Driving wheel for a 17 kg robotic mower in rough, wet grass. The axle lies 125 mm above the ground. Distances run outward from the wheel's inner face.

- Gearmotor shaft: 10 mm, ends at 32.7, with an M6 thread in its end.
- A 4 x 30 mm cross pin through the shaft at 4.5 brings up to 9 N m.
- A fixed guard ring, 39.6 mm inside and 44.5 outside, reaches in to 14.5. The wheel must clear it.
- A disc, 224 mm across, will close the wheel's back against grass. It needs three screw points on an 88 mm circle, at 15.
- The machine's side is at 57.
- Knocks of 350 N. Stones, mud and sun.
- It must come off with one ordinary tool.
- 4,500 a year.

Grip, hub and guard points in one piece call for moulding, and glass-filled nylon takes both the knocks and the pin's pressure. At 9 N m each half of the cross pin presses with about 450 N on 40 mm² of slot wall, 11 MPa.

The tread is a 3.2 mm wall with 24 lugs, 7 high, out to a radius of 125. It is 50 wide. Six spokes join it to the hub. They are hollow from behind with 2.6 mm walls, because solid ones would sink and cool slowly, and the guard disc covers the hollows. The two mould halves shut on each other between the spokes, so no slides are needed.

The hub's slot drops over the pin. One M6 bolt, with an 18 mm washer under its head because the bore is as wide as the head, bears on a seat at 33, just past the shaft's end, so it pulls the slot's floor onto the pin instead of tightening on the shaft.

The part in build123d (millimetres):

```python
"""Wheel."""

import math
from build123d import *

WHEEL_R = 125  # over the lugs; also the axle's height
WHEEL_W = 50
DRAFT, CORE_DRAFT = 1, 0.6
TREAD_R, RIM_R, WHEEL_WALL = 118, 99, 3.2
LUGS, LUG_ROOT, LUG_TIP = 24, 6, 2.5
SPOKES, SPOKE_W = 6, 18
SPOKE_FACE = [(0, 43), (58, 50), (RIM_R + 2, 45)]  # radius and height of the curved outer face
SPOKE_EDGE = [(22, 16), (RIM_R, 39)]  # the spokes' inner edge
HUB_RECESS_D, HUB_SEAT_Z = 23, 33
AXLE_D, CROSS_PIN_D, CROSS_PIN_L, CROSS_PIN_Z = 10, 4, 30, 4.5
COVER_Z = 15
COVER_SCREW_R = 44
WHEEL_TURN = 360 / LUGS / 2  # spokes stand between two lugs
PILOT_4 = 2.9
SIDES = (1, -1)


def outline(points):
    """A face through corners (u, v) or (u, v, radius)."""
    if sum(a[0] * b[1] - a[1] * b[0] for a, b in zip(points, [*points[1:], points[0]])) < 0:
        points = points[::-1]
    face = Face(Wire.make_polygon([p[:2] for p in points]))
    for u, v, *radius in points:
        if radius:
            face = face.fillet_2d(radius[0], [face.vertices().sort_by_distance((u, v, 0))[0]])
    return face


def slab(face, start, end, plane=Plane.XY, taper=0, mode=Mode.ADD):
    """Extrudes a face from one level of a plane to another; a taper narrows it on the way."""
    return extrude(plane.offset(start) * face, abs(end - start), dir=plane.z_dir * math.copysign(1, end - start), taper=taper, mode=mode)


def turned(points, mode=Mode.ADD):
    """Revolves a section of (radius, z) corners about z."""
    return revolve(Plane.XZ * outline(points), Axis.Z, mode=mode)


def post(spots, diameter, start, end, plane=Plane.XY, taper=0, mode=Mode.ADD):
    """Round bosses or holes at the spots of a plane, from one level to another; the diameter holds at the end."""
    radius, length = diameter / 2, abs(end - start)
    way = plane.z_dir * math.copysign(1, start - end)
    seats = [Plane(plane.from_local_coords((u, v, end)), z_dir=way) for u, v in spots]
    foot = radius + length * math.tan(math.radians(taper))
    return add([Solid.make_cone(radius, foot, length, seat) if taper else Solid.make_cylinder(radius, length, seat) for seat in seats], mode=mode)


def holes(spots, diameter, start, end, plane=Plane.XY, taper=0):
    return post(spots, diameter, start, end, plane, taper, Mode.SUBTRACT)


def cored(spots, diameter, mouth, floor):
    """Moulded holes that widen toward their mouth."""
    return holes(spots, diameter, mouth, floor, taper=CORE_DRAFT)


def ring_of(count, circle, start=0):
    """Spots evenly spaced on a pitch circle."""
    return [(circle / 2 * math.cos(a), circle / 2 * math.sin(a)) for a in (math.radians(start + 360 * k / count) for k in range(count))]


def pad(width, length, radius=0, at=(0, 0)):
    """A rectangular face with rounded corners."""
    corner = (radius,) if radius else ()
    return outline([(at[0] + u * width / 2, at[1] + v * length / 2, *corner) for u, v in ((1, 1), (-1, 1), (-1, -1), (1, -1))])


def slot(a, b, width):
    """A face with round ends about two centres."""
    a, b = Vector(a), Vector(b)
    along = (b - a).normalized() * (width / 2)
    across = Vector(-along.Y, along.X)
    return Face(Wire([Edge.make_line(a - across, b - across), Edge.make_three_point_arc(b - across, b + along, b + across),
                      Edge.make_line(b + across, a + across), Edge.make_three_point_arc(a + across, a - along, a - across)]))


ORIGIN = [(0, 0)]


def spoke_star(wall):
    """Six spokes under their curved face, or the channels inside them."""
    with BuildPart() as dome:
        with BuildSketch(Plane.XZ):
            with BuildLine():
                face = [(r, z - wall) for r, z in SPOKE_FACE]
                ThreePointArc(*face)
                Polyline(face[-1], (face[-1][0], 0), (0, 0), face[0])
            make_face()
        revolve(axis=Axis.Z)
    with BuildPart() as star:
        with BuildSketch() as plan:
            with PolarLocations(0, SPOKES // 2, angular_range=180):
                Rectangle(2 * TREAD_R, SPOKE_W + 4 - 2 * wall)
            fillet([v for v in plan.vertices() if math.hypot(v.X, v.Y) < RIM_R], 5 + wall)
        extrude(amount=WHEEL_W + 2, taper=2.5)
        add(dome.part, mode=Mode.INTERSECT)
    return star.part


def under_spokes():
    """Section of what lies behind the spokes' inner edge."""
    return [(0, -1), (TREAD_R - 10, -1), (TREAD_R - 10, SPOKE_EDGE[1][1]), *SPOKE_EDGE[::-1], (0, SPOKE_EDGE[0][1])]


lean = math.tan(math.radians(CORE_DRAFT)) * WHEEL_W
inner = TREAD_R - WHEEL_WALL
with BuildPart() as wheel:
    add(spoke_star(0))
    add(spoke_star(2.6), mode=Mode.SUBTRACT)
    turned(under_spokes(), Mode.SUBTRACT)
    turned([(TREAD_R, 0), (TREAD_R - lean, WHEEL_W, 3), (RIM_R + 0.3, WHEEL_W, 1.5), SPOKE_EDGE[1], (RIM_R + 2.7, SPOKE_EDGE[1][1]),
            (RIM_R + 3, WHEEL_W - 3), (inner - lean, WHEEL_W - 3), (inner, 0)])
    sections = [Wire.make_polygon([(TREAD_R - 1.5, -root / 2, z), (r, -tip / 2, z), (r, tip / 2, z), (TREAD_R - 1.5, root / 2, z)])
                for z, r, root, tip in ((0, WHEEL_R, LUG_ROOT, LUG_TIP), (WHEEL_W - 4, WHEEL_R - lean, LUG_ROOT - 1, LUG_TIP - 1))]
    with PolarLocations(0, LUGS, WHEEL_TURN):
        add(Solid.make_loft(sections, ruled=True))
    # Hub with the slot for the cross pin
    post(ORIGIN, HUB_RECESS_D + 5, HUB_SEAT_Z - 3, SPOKE_FACE[0][1] + 0.5, taper=-DRAFT)
    post(ORIGIN, AXLE_D + 6.5, HUB_SEAT_Z - 3, 0, taper=CORE_DRAFT)
    slab(pad(CROSS_PIN_L + 6.4, CROSS_PIN_D + 6.4, 3), SPOKE_FACE[0][1] + 1.5, 0, taper=CORE_DRAFT)
    slab(pad(CROSS_PIN_L + 1, CROSS_PIN_D + 0.2, 0.6), 0, CROSS_PIN_Z + CROSS_PIN_D / 2, mode=Mode.SUBTRACT)
    for side in SIDES:
        slab(slot((side * 9.2, 0), (side * 13.4, 0), CROSS_PIN_D - 0.1), CROSS_PIN_Z, HUB_SEAT_Z - 3, taper=CORE_DRAFT, mode=Mode.SUBTRACT)
    holes(ORIGIN, AXLE_D + 0.2, 0, HUB_SEAT_Z)
    holes(ORIGIN, HUB_RECESS_D, WHEEL_W, HUB_SEAT_Z, taper=3)
    # Bosses for the wheel cover
    post(ring_of(3, 2 * COVER_SCREW_R), 8.2, 47.5, COVER_Z, taper=CORE_DRAFT)
    cored(ring_of(3, 2 * COVER_SCREW_R), PILOT_4 - 0.2, COVER_Z, 45)

result = wheel.part
```
